- Function: mounts a small servo motor centrally on a robot's wrist joints. Two per robot, 400 a year.
- Motor: pilot 29.96 mm across, 4.5 mm high; four M3 threads on a 46 mm circle, at 45 degrees.
- First place: a 70 mm recess, 2 mm deep, with M3 threads on a 64 mm circle at 22.5 degrees and every 90 degrees on. The motor's shaft, 8 mm across, passes through the middle. One more M3 thread on that circle, at 67.5 degrees, takes the screw of an earth lug, which sits on the adapter's motor side and needs bare metal there.
- Second place: clamped between a reducer and the floor of its 70 mm pocket. Eight M3 reducer screws pass through, on a 64 mm circle from 22.5 degrees. The reducer's O-ring groove, 53.3 to 57.7 mm across, seals on the face away from the motor.
- Nothing may stand out of that face.
- Load: 23 N m peak between reducer and pocket. The motor's heat leaves this way. Grease on one side.

One ring can serve both places if it carries all eight outer holes; the first place uses only some of them. It is turned from 6061, which conducts the motor's heat, then drilled, and left bare for the earth lug. Bore and rim are turned true to each other, and they centre the motor on the joint.

The thickness follows from the motor's 4.5 mm pilot: 5 mm keeps it below the far face. The M3 heads, 3 mm high, sink 3.1 mm into that face and bear on the remaining 1.9 mm.

The O-ring decides whether this works. The 6 mm counterbores reach out to a 52 mm circle and the outer holes begin at 60.6 mm. The groove from 53.3 to 57.7 mm lies between them on unbroken metal. It seals only the reducer's joint. The pilot has 0.04 mm of play in the bore, which lets grease through to the motor's face, and the first place has no O-ring. In the second, grease from the reducer's bearing also gets round the rim and through the outer holes, outside the O-ring, to the pocket's floor. So the joint between motor and ring and the ring's seat take anaerobic flange sealant in both places. The rim is 69.96 mm, an easy slide into either 70 mm seat, with 0.3 mm edges.

The part in CadQuery (millimetres):

```python
"""Motor adapter."""

import cadquery as cq

CLEAR = 3.4  # M3
CAP_HEAD = 5.5  # ISO 4762: head
PLAY = 0.04

# The strain-wave unit
CASE_D = 70
CASE_PCD = 64
CASE_COUNT = 8

# The motor
PILOT = 30
PCD = 46

ADAPTER = 5
ADAPTER_SUNK = 3.1

result = (
    cq.Workplane("XY")
    .circle((CASE_D - PLAY) / 2)
    .circle(PILOT / 2)
    .extrude(ADAPTER)
    .faces("<Z or >Z")
    .edges()
    .chamfer(0.3)
    # motor screws, sunk from below
    .faces("<Z")
    .workplane(origin=(0, 0, 0))
    .polarArray(PCD / 2, 45, 360, 4)
    .cboreHole(CLEAR, round(CAP_HEAD + 0.7), ADAPTER_SUNK)
    # case screws
    .faces("<Z")
    .workplane(origin=(0, 0, 0))
    .polarArray(CASE_PCD / 2, 180 / CASE_COUNT, 360, CASE_COUNT)
    .hole(CLEAR)
)
```
